- Upright wall between a cabinet's drum bay and the narrow service column to its right.
- Positions: y from the cabinet's front, z from the floor. 
- It lies against two posts, at y 2 to 42 and y 710 to 750. A door frame ends at y 32. Roof rails begin at z 2025.
- Rails cross it at y 0 to 40, z 1658 to 1698, and at y 710 to 750, z 640 to 680.
- Openings: a 50.8 mm air duct at y 110, z 625; M32 glands at y 520, z 1750 and y 590, z 1770; access for both hands round y 320, z 1050, under a 460 × 380 mm cover on four M4 studs.
- The sump floor below is at about z 181. Spills must spread, and air sweep, from column to bay.
- It carries cable trays and one edge of the bay's ceiling sheet, at z 1670. IPA vapour. 40 a year.

Below z 315 I leave this wall out. The 134 mm between its lower edge and the sump floor lets a spill spread under both compartments, and lets air drawn down the column pass into the drum bay.

It carries little and is held along both upright edges, so 1.5 mm 304 sheet is enough. It is a flat laser-cut blank, 718 × 1,710 mm, without folds. 304 resists IPA vapour and can be welded to the posts.

The front edge starts at y 32, just behind the door frame, and still laps 10 mm onto the front post. Where the two rails pass, the edges have notches 41 mm high, which leave 0.5 mm above and below.

The hand opening is 410 × 330 mm with 15 mm corners, so the cover overlaps it by 25 mm all round. The studs are pressed into four 4 mm holes in that border. The duct's hole is only 0.1 mm over the tube, for welding. The gland holes are 32.4 mm.

The part in OpenSCAD (millimetres):

```openscad
// Divider, drawn flat: x is the cabinet's y, and y its z. The face toward the drum bay is at z = 0.

$fn = 96;

SILL = 315;
HEAD = 1658;
TOP = 2065;
TUBE = 40;
SKIN = 1.5;
BRACKET = 3;
LINTEL = TOP - TUBE;
WALL_Y = 750;
WALL_RAIL_Z = 660;  // middle of the rail that crosses the rear edge
HATCH = [460, 380];
DIVIDER_HATCH = [320, 1050];
HATCH_STUDS = [for (i = [-1, 1], j = [-1, 1]) [i * (HATCH[0] / 2 - 12), j * (HATCH[1] / 2 - 12)]];
// gland threads
SIX_WAY = 32;
MIXED_HOSE = 32;
SLIP = 0.1;  // a hole is this much over the tube that is welded in it
SAMPLE_DUCT = 50.8;  // outside diameter of the air duct
SAMPLE_DUCT_AT = [110, 625];  // (y, z)
REBATE_Y = 29;
REBATE_BACK = REBATE_Y + BRACKET;
DIVIDER_GLANDS = [[520, 1750, MIXED_HOSE], [590, 1770, SIX_WAY]];


module drill(d, at = [[0, 0]]) {
    for (p = at) translate(p) circle(d = d);
}

// Rectangles with corners of radius r.
module cut_out(w, h, r, at = [[0, 0]]) {
    for (p = at) translate(p)
        if (r > 0)
            offset(r) square([w - 2 * r, h - 2 * r], center = true);
        else
            square([w, h], center = true);
}

module hatch_opening(at) {
    cut_out(HATCH[0] - 50, HATCH[1] - 50, 15, [at]);
    drill(4, [for (s = HATCH_STUDS) at + s]);
}

module gland_holes(glands) {
    for (g = glands) drill(g[2] + 0.4, [[g[0], g[1]]]);
}


linear_extrude(SKIN) difference() {
    translate([REBATE_BACK, SILL]) square([WALL_Y - REBATE_BACK, LINTEL - SILL]);
    cut_out(TUBE + 1, TUBE + 1, 0, [[TUBE / 2, HEAD + TUBE / 2], [WALL_Y - TUBE / 2, WALL_RAIL_Z]]);
    hatch_opening(DIVIDER_HATCH);
    gland_holes(DIVIDER_GLANDS);
    drill(SAMPLE_DUCT + SLIP, [SAMPLE_DUCT_AT]);
}
```
